Each leg of a stamp's frame has an open pocket, through which a 4.95 mm shaft can be pushed out for cleaning; this piece closes the pocket, keeps the shaft in and must come off again by hand. Taking the floor and the stamp's middle as datum, it sits on a face at x 39.5 between z 10 and 50, within y ±10, and the shaft's end slides up and down at x 39.2. The web behind, from x 33.5 to 35.6, has 2.24 mm holes at y ±5, z 16, and an opening 5.4 mm wide from z 42.45 to 45.05; a base plate's ear passes outside at x 42, up to z 11. The maker needs 120,000 a year, for indoor use.

It carries almost no load but needs a springy catch, so it is moulded in ABS with the catch in one piece.

The plate is 19.4 by 39.8 mm and 2.3 mm thick. Its back stands 0.3 mm from the shaft's end. Its outer face stays 0.2 mm inside the base's ear, which overlaps its lower edge by 0.9 mm and traps it. With the base off, only the hook holds the piece.

Two 2 mm pegs locate the lower end. Near the top a hook 4 mm wide and 1.2 mm thick passes through the web, and its 0.6 mm barb catches behind. The barb's catch face is out of a finger's reach, and if it were square to the pull the piece wouldn't come off by hand. So it slopes at 45°, with the barb's crest 0.6 mm farther in, and a pull bends the hook free. The hook bends over the 6 mm between its root's radius and the crest. With ABS at 2,300 MPa that takes 2,300 × 4 × 1.2³ × 0.6 / (4 × 6³) = 11 N, and with friction of 0.3 a pull of 11 × 1.3 / 0.7 = 20 N, which fingernails at the plate's edges can give. The bend strains the root by 1.5 × 1.2 × 0.6 / 6² = 3%, which suits occasional removal only if the root is rounded. In a sharp corner ABS may crack, so the root has a 0.6 mm radius all round. The barb needs a slide in the mould; the plate and pegs have draft.

The model, in CadQuery:

```python
"""Side piece. It snaps into the leg, and the base's ear traps its lower edge; with it off, the shaft pushes out.

x = 0 is the plate's back, 39.5 mm from the stamp's middle; z = 0 is the floor.
"""

import cadquery as cq

LEG_X = 33.5
FRAME_Y = 12
DRAFT = 2
SEAT_X = 39.5
SEAT_TOP = 50
FOOT_X = 42
FOOT_TOP = 10
PEGS, PEG_D = [(-5, 16), (5, 16)], 2  # y, z; they locate a side piece
HOOK_Z, HOOK_W, HOOK_T, BARB = 45, 4, 1.2, 0.6  # its snap hook
ROOT_R = 0.6  # radius where the hook meets the plate
RIM = 2

reach = LEG_X - SEAT_X

plate = (
    cq.Sketch()
    .rect(2 * (FRAME_Y - RIM) - 0.6, SEAT_TOP - FOOT_TOP - 0.2)
    .vertices()
    .fillet(1)
)
side = (
    cq.Workplane("YZ", origin=(0, 0, (SEAT_TOP + FOOT_TOP) / 2))
    .placeSketch(plate)
    .extrude(FOOT_X - SEAT_X - 0.2, taper=DRAFT)
    .faces(">X")
    .edges()
    .fillet(0.6)
)

pegs = cq.Workplane("YZ").pushPoints(PEGS).circle(PEG_D / 2).extrude(reach, taper=0.6)

hook = (
    cq.Workplane("XZ", origin=(0, 0, HOOK_Z))
    .polyline(
        [
            (0, 0),
            (reach, 0),
            (reach - BARB, BARB),  # the catch face slopes at 45 degrees, so that a pull frees it
            (reach - BARB - 0.3, BARB),
            (reach - 1.6, -0.1),
            (reach - 1.6, 0.2 - HOOK_T),
            (0, -HOOK_T),
        ]
    )
    .close()
    .extrude(HOOK_W / 2, both=True)
)

root = cq.selectors.BoxSelector(
    (-0.1, -HOOK_W, HOOK_Z - 2 * HOOK_T), (0.1, HOOK_W, HOOK_Z + HOOK_T)
)
result = side.union(pegs).union(hook).edges(root).fillet(ROOT_R)
```
